An 11 kg camera or scanner hangs under a drone on four M4 screws, one into each of these pieces, so each carries 27 N at rest and 54 N in a 2 g climb. The piece passes through an 8.2 mm hole in the body's 0.8 mm floor sheet and also holds down a 2 mm deck whose underside is 27.2 mm above the floor's inner face, by an M3 x 10 countersunk screw from above. No rain may get into the body through it, and 800 are needed a year.

The load pulls down through thin sheet, so the post goes in from inside and rests on a flange. The flange is 18 mm across and 1.5 mm thick. The payload presses it onto the floor, so the glue under it carries none of that weight. But the glue has to seal, to hold the post down when the deck pulls upward, and to keep the round post from turning while its screws are tightened and undone. With 2 N m on the M4 screw the shear in the glue reaches 1.8 MPa at the flange's rim, so it must be a structural epoxy, which bears over 10 MPa on etched aluminium, and not a soft sealant. A small cone leads from the flange into the shank.

Everything is round, so the post is turned from 6061-T6 bar. The 8 mm shank leaves 2 mm of wall round the M4 thread. It stands 3 mm below the sheet, so the payload's plate bears on four solid faces and not on the skin.

Both ends are tapped blind, with 10 mm of thread in holes 13 mm deep. In a post 31 mm long that leaves 5 mm of solid metal between them, which no water passes. The upper screw reaches 8 mm in and cannot bottom.

The part in build123d (millimetres):

```python
"""Payload post. Tapped blind from both ends, so that no water passes it."""

import math
from build123d import *

WALL = 0.8
BELLY_Z = 297
LEAD_IN = 0.5
FLOOR_Z = BELLY_Z + WALL
DECK_Z = 325
POST_D, POST_FLANGE_D, POST_FLANGE_T, POST_PILOT, POST_THREAD, POST_DRILL = 8, 18, 1.5, 3, 10, 13
POST_TAPS = ((3, 0.5), (4, 0.7))  # for the deck's screw and for the payload's: size, pitch


def turned(profile):
    """A piece of revolution about Z, from its (radius, z) corners."""
    with BuildPart() as piece:
        with BuildSketch(Plane.XZ):
            with BuildLine():
                Polyline(*profile, close=True)
            make_face()
        revolve(axis=Axis.Z)
    return piece.part


POST_FOOT, POST_TOP = -WALL - POST_PILOT, DECK_Z - FLOOR_Z
POST_LOWER = [(POST_D / 2 - LEAD_IN, POST_FOOT), (POST_D / 2, POST_FOOT + LEAD_IN), (POST_D / 2, 0), (POST_FLANGE_D / 2, 0)]
POST_UPPER = [(POST_FLANGE_D / 2, POST_FLANGE_T), (POST_D / 2 + 1, POST_FLANGE_T), (POST_D / 2, POST_FLANGE_T + 1), (POST_D / 2, POST_TOP - 0.3), (POST_D / 2 - 0.3, POST_TOP)]

def tapped(face, inward, size, pitch):
    core = (size - pitch) / 2
    return [(r, face + inward * z) for r, z in ((size / 2, 0), (size / 2, POST_THREAD), (core, POST_THREAD), (core, POST_DRILL - core * math.tan(math.radians(20))), (0, POST_DRILL))]

result = turned(POST_LOWER + POST_UPPER + tapped(POST_TOP, -1, *POST_TAPS[0]) + tapped(POST_FOOT, 1, *POST_TAPS[1])[::-1])
```
